A cable elbow is screwed to a flat pad on a motor's encoder cover, over a window for its plug. The joint must be tight to IP65. Datum: middle of the elbow's plate.

- Plate: 21.4 × 18 mm, 2.6 mm corners, 1.8 mm thick, in plastic.
- Only two screws, at (8.3, -6.6) and (-8.3, 6.6). Round each, a 4 mm foot on the plate holds the gap at 1.2 mm.
- The plate's underside is open under the cable's hood: a slot 6.7 mm wide, its round end about (5.7, 0.5), runs 5.3 mm from there at 45° toward -X and -Y.
- Window: 9.6 × 8.8 mm with 1.2 mm corners, its middle at (1, 1.8). The plug goes through after the gasket is in place.
- The pad is 22.4 mm wide.
- Oil mist, motor warmth; 100,000 a year.

The two screws sit in opposite corners, so the thin plate bows up at the other two. A seal that followed the plate's edge would open there.

I let the bead cut across those corners instead. It runs parallel to the line through the screws, at most 7.6 mm from it on one side and 9.1 mm on the other; the plate's rounded corner is 12.7 mm away. The longer side is needed to pass round the window. At the screws the bead passes inside the feet. The hood's slot reaches x = 9.0, and the bead's inner edge passes it at 9.65.

The carrier is 1.2 mm thick, like the gap. The bead is 0.6 mm wide and 0.36 mm high, so the feet stop the squeeze at 0.36/1.56 = 23%. The carrier covers 22.4 × 19 mm, and its opening is 0.2 mm larger than the window all round. It is compression moulded in nitrile rubber, which resists oil.

The part in build123d (millimetres):

```python
"""Elbow gasket. X and Y are from the middle of the elbow's plate; z = 0 is the pad's face, and the bead faces the plate."""

import math
from build123d import *

GASKET_GAP, OUTLET_GAP = 0.8, 1.2  # the second is this gasket's thickness and the height of the elbow's feet; the first is only the default in gasket()
BEAD_RISE, BEAD_W, BEAD_INSET = 0.3, 0.6, 0.45  # the bead that the elbow's plate presses flat rises by this share of the thickness
FOOT_D = 4
ELBOW_W = 21.4
ELBOW_L = 18
ELBOW_CORNER_R = 2.6
ELBOW_PROUD = 0.5
ELBOW_SCREWS = [(8.3, -6.6), (-8.3, 6.6)]
ELBOW_BEAD_FRONT, ELBOW_BEAD_REAR = 8, 9.5  # how far the sealed face reaches each way from the line through the two screws
WINDOW_AT, WINDOW_W, WINDOW_L, WINDOW_R = (1, 1.8), 9.6, 8.8, 1.2  # the lead plug goes through it into its socket


def window(margin=0.0):
    with BuildSketch() as sketch:
        with Locations(WINDOW_AT):
            RectangleRounded(WINDOW_W + 2 * margin, WINDOW_L + 2 * margin, WINDOW_R + margin)
    return sketch.sketch


def gasket(outline, rim, thickness=GASKET_GAP):
    """A flat carrier with a bead on it; rim(inset) is the line that the bead follows."""
    with BuildPart() as part:
        extrude(outline, thickness)
        with BuildSketch(Plane.XY.offset(thickness)):
            add(rim(BEAD_INSET))
            add(rim(BEAD_INSET + BEAD_W), mode=Mode.SUBTRACT)
        extrude(amount=BEAD_RISE * thickness)
        fillet(part.edges().group_by(Axis.Z)[-1], BEAD_W / 3)
    return part.part


def inside_rim(width, length, screws, inset, clear=FOOT_D / 2 - 0.3):
    """A plate's outline set in by inset, passing on the inner side of its screws."""
    with BuildSketch() as sketch:
        Rectangle(width - 2 * inset, length - 2 * inset)
        with Locations(*[(x + math.copysign(2, x), y + math.copysign(2, y)) for x, y in screws]):
            RectangleRounded(2 * (clear + inset + 2), 2 * (clear + inset + 2), clear + inset, mode=Mode.SUBTRACT)
        fillet([v for v in sketch.vertices() if abs(v.X) > width / 2 - inset - 0.01 or abs(v.Y) > length / 2 - inset - 0.01], max(2 - inset, 0.4))
    return sketch.sketch


def elbow_rim(inset):
    """The elbow's outline set in by inset, passing inside its screws and across the two corners that have none, where the plate would bow off the bead."""
    x, y = ELBOW_SCREWS[0]
    with BuildSketch() as sketch:
        add(inside_rim(ELBOW_W, ELBOW_L, ELBOW_SCREWS, inset))
        with Locations(Rot(0, 0, math.degrees(math.atan2(y, x))) * Pos(0, inset - ELBOW_BEAD_FRONT)):
            Rectangle(2 * ELBOW_W, ELBOW_BEAD_FRONT + ELBOW_BEAD_REAR - 2 * inset, align=(Align.CENTER, Align.MIN), mode=Mode.INTERSECT)
        fillet(sketch.vertices(Select.LAST), ELBOW_CORNER_R - inset)
    return sketch.sketch


with BuildSketch() as outline:
    RectangleRounded(ELBOW_W + 2 * ELBOW_PROUD, ELBOW_L + 2 * ELBOW_PROUD, ELBOW_CORNER_R + ELBOW_PROUD)
    with Locations(*ELBOW_SCREWS):
        Circle(FOOT_D / 2, mode=Mode.SUBTRACT)
    add(window(0.2), mode=Mode.SUBTRACT)

result = gasket(outline.sketch, elbow_rim, OUTLET_GAP)
```
